Design the strut that ties a quadcopter's two front motors to its nose, so that a knock on one arm is shared. The motor axes stand 94.5 mm either side of the middle. Under each motor's arm, two M3 screws are available, at 87.3 mm out and 3.4 ahead of the axes' line, and at 97.9 out and 7.2 ahead; other motors have their screws up to 1.5 mm further from the axis. In the nose, two upright plates 3 mm thick run fore and aft, centred 11.5 mm from the middle. Each has a notch, open to the front, that ends 21 mm ahead of the axes' line; the plate's front edge is at 29.5. The notch presses on a 5 mm sheet: it is cut 0.03 mm lower than that sheet measures, 4.97 mm as drawn, and its top is level with the arms' undersides. Between the plates a camera tilts, and at the notch's level it reaches up to 16.4 mm ahead of the axes' line. The strut's joint with the plates must have no play. Each motor lifts with 14 N. Yearly need: 400.

One flat piece reaches both motors, so I rout it from 5 mm phenolic laminate. It slides into the plates' notches from ahead, and its own two slots, open to the rear, straddle the plates. Between them its rear edge is cut back to 19.3 mm ahead of the axes' line, which clears the camera by 2.9 mm.

Those slots are cut to the measured sheet less 0.03 mm, which makes them a press fit. Lead-ins start the plates straight, and drilled reliefs let them seat in the square corners.

The section at the slot is the weakest: 8.2 mm remains ahead of the relief. If the arm gave no help at all, 14 N × 83 mm = 1,160 N·mm on 8.2 x 5 mm would give 34 MPa, about a third of the 100 MPa that I allow the laminate. Each strut then narrows from nearly 10 mm near the nose to 8 mm near the motor.

The ends wrap round the two screws of each motor, in radial slots that also take the wider screw circle.

CAD program (CadQuery, mm):

```python
"""Front brace. Ties the front motor pads to the nose. Its ends lie under the arms, and the two forward screws of each motor pass up through them.
The nose points to -y, and the motor axes stand at y = -38."""

import math
import cadquery as cq

SIDES = (-1, 1)
BRACE_T = 5
CAGE_T = 3
M3_HOLE = 3.2
LAP_PRESS = 0.03
RELIEF_D, RELIEF_IN = 1.6, 0.5  # drilled into square inside corners
LEAD_IN = 0.3
FRONT = (94.5, -38, -19.7)  # x, y, angle
MOTOR_CIRCLES = (16, 19)  # M3 motor patterns
BAY = 20  # between the cage plates
CAGE_X = (BAY + CAGE_T) / 2
BRACE_LAP = -59
NOSE = -67.5
BRACE_BACK = -50.7
BRACE_NOTCH = -57.3


class Lobe(tuple):
    """A circle (x, y, radius) that an outline wraps round."""


def on_arm(arm, inward, across=0, side=1):
    """A place in plan, so far in from an arm's motor and so far to the left of its centre line."""
    x, y, angle = arm
    cos, sin = math.cos(math.radians(angle)), math.sin(math.radians(angle))
    return side * (x - inward * cos - across * sin), y - inward * sin + across * cos


def both_sides(half):
    return half + [type(p)((-p[0], *p[1:])) for p in reversed(half)]


def outline(points):
    """A plate through corners (x, y, radius), counter-clockwise. At a Lobe the edge wraps round that circle."""
    wraps = [(x, y, r if isinstance(p, Lobe) else 0) for p in points for x, y, r in [p]]
    runs = []
    for (ax, ay, ra), (bx, by, rb) in zip(wraps, wraps[1:] + wraps[:1]):
        out = math.atan2(by - ay, bx - ax) - math.acos((ra - rb) / math.hypot(bx - ax, by - ay))
        cos, sin = math.cos(out), math.sin(out)
        runs.append(((ax + ra * cos, ay + ra * sin), (bx + rb * cos, by + rb * sin)))
    sketch = cq.Workplane("XY").moveTo(*runs[0][0])
    for (_, end), (onward, _) in zip(runs, runs[1:] + runs[:1]):
        sketch = sketch.lineTo(*end)
        if math.dist(onward, end) > 1e-6:
            sketch = sketch.tangentArcPoint(onward, relative=False)
    body = sketch.close().extrude(BRACE_T)
    for p in points:
        if not isinstance(p, Lobe) and p[2]:
            body = body.edges(cq.selectors.NearestToPointSelector((p[0], p[1], BRACE_T / 2))).fillet(p[2])
    return body


def lap_slot(middle, end, way, thickness, flanks):
    """A slot that grips a crossing plate, open toward way along y, with a relief in each corner and a lead-in. flanks: their lengths, on the -x and the +x side."""
    half = (thickness - LAP_PRESS) / 2
    left, right = ([(middle + side * (half + out), end + way * along) for out, along in ((0, 0), (0, flank - LEAD_IN), (2 * LEAD_IN, flank + LEAD_IN), (2 * LEAD_IN, max(flanks) + 1))]
                   for side, flank in zip(SIDES, flanks))
    return (
        cq.Workplane("XY")
        .polyline(right + left[::-1]).close()
        .extrude(BRACE_T)
        .pushPoints([(middle + side * (half - RELIEF_IN), end + way * RELIEF_IN) for side in SIDES])
        .circle(RELIEF_D / 2)
        .extrude(BRACE_T)
    )


def motor_slots(arm):
    """Radial slots that take both motor patterns, for the two forward screws."""
    x, y, angle = arm
    small, large = MOTOR_CIRCLES
    return (
        cq.Workplane("XY", origin=(x, y, 0))
        .polarArray((small + large) / 4, angle + 225, 90, 2)
        .slot2D((large - small) / 2 + M3_HOLE, M3_HOLE)
        .extrude(BRACE_T)
    )


lug = sum(MOTOR_CIRCLES) / 4 * math.cos(math.radians(45))
half = [(14.5, NOSE, 10), (87, -45.3, 5), Lobe((*on_arm(FRONT, -lug, -lug), 4)), (*on_arm(FRONT, 0, -3.9), 3), Lobe((*on_arm(FRONT, lug, -lug), 4.2)),
        (19.3, -55.8, 5), (17, BRACE_BACK, 1), (CAGE_X, BRACE_BACK, 0), (CAGE_X, BRACE_NOTCH, 0)]
slots = motor_slots(FRONT)
plate = outline(both_sides(half)).cut(slots).cut(slots.mirror("YZ"))
for side in SIDES:
    plate = plate.cut(lap_slot(side * CAGE_X, BRACE_LAP, 1, CAGE_T, (BRACE_NOTCH - BRACE_LAP, BRACE_BACK - BRACE_LAP)[::side]))

result = plate
```
